A burner carriage slides on two parallel 20 mm bars, 637 mm apart. The right bar guides it. On the left, two of these lugs only carry weight, and they must let the carriage grow and the bars be slightly out of parallel: allow 1.5 mm to either side, with at most 0.3 mm of free drop.

Measured from the left bar's centre:

- The carriage table's underside is 52 mm above. Its folded edge comes down on the outside, 23 mm away, with a 3 mm inside bend.
- A plastic bush runs on the bar. Its body is 28.1 mm across, with a 34 mm flange on one side and a 35 mm clip on the other, 6.1 mm apart. The lug goes between them.
- A fixed deck lies 28 mm below.

Each lug carries up to about 210 N. The table may run 100 K warmer than the frame. Make 300 a year.

The table grows by 637 × 0.000017 × 100 = 1.1 mm when hot, and the bars add their own error. So the bush sits loose in a level slot, not in a round hole. The slot is 28.3 mm high, which leaves 0.2 mm of drop, and 32.3 mm long, which lets the bush move 2.1 mm to either side.

The lug is cut from 6 mm stainless 304 plate by laser, slot included. That thickness fits between flange and clip with 0.1 mm to spare, so the lug slides across without rocking. Rolled 6 mm plate can measure 0.2 mm more, though, and the clip would then miss its groove. So gauge each plate before cutting, and grind lugs from any plate over 6.05 mm down to 6 mm on one face. The flange and clip still overlap the slot by nearly 3 mm above and below, wherever the bush stands.

The plate is 46 mm wide. Its outer edge meets the table's folded edge and its top meets the table, so it can be welded along both. Beside the slot 6.8 mm of steel remain each side, ample for 210 N. It ends 24 mm below the bar's centre, 4 mm clear of the deck.

The part in build123d (millimetres):

```python
"""Floating lug. Its bush lies loose in a level slot, between flange and clip."""

from math import radians, sin, tan
from build123d import *

BAR_Z = 326
TABLE_Z = 381
TABLE_T = 3
LUG_SLOT, BUSH_FLOAT = 28.3, 2  # the right bar guides; the left bushes only carry, and float to either side


def front(y):
    """The plane at y; sketches on it are (x, z), and it faces -y."""
    return Plane.XZ.offset(-y)


def outline(points):
    """A face through corners (x, y), or (x, y, radius) where they are round."""
    corners, edges, ends = [Vector(p[0], p[1]) for p in map(tuple, points)], [], []
    for k, corner in enumerate(corners):
        radius = points[k][2] if isinstance(points[k], tuple) and len(points[k]) > 2 else 0
        back, on = (corners[k - 1] - corner).normalized(), (corners[(k + 1) % len(corners)] - corner).normalized()
        half = radians(back.get_angle(on)) / 2
        ends.append((corner + back * radius / tan(half), corner + on * radius / tan(half)))
        if radius:
            edges.append(Edge.make_three_point_arc(ends[-1][0], corner + (back + on).normalized() * radius * (1 / sin(half) - 1), ends[-1][1]))
    edges += [Edge.make_line(a[1], b[0]) for a, b in zip(ends, ends[1:] + ends[:1]) if (a[1] - b[0]).length > 1e-6]
    return Face(Wire(edges))


def plate(plane, points, t, mode=Mode.ADD):
    """Extrudes an outline by t from the plane."""
    extrude(plane * outline(points), t, dir=plane.z_dir, mode=mode)


def lug_outline():
    top = TABLE_Z - TABLE_T - BAR_Z
    return [(-23, -24, 4), (23, -24, 4), (23, top, 3), (-23, top, 3)]


with BuildPart() as part:
    plate(front(6), lug_outline(), 6)
    with BuildSketch(front(6)):
        SlotOverall(LUG_SLOT + 2 * BUSH_FLOAT, LUG_SLOT)
    extrude(amount=6, mode=Mode.SUBTRACT)

result = part.part
```
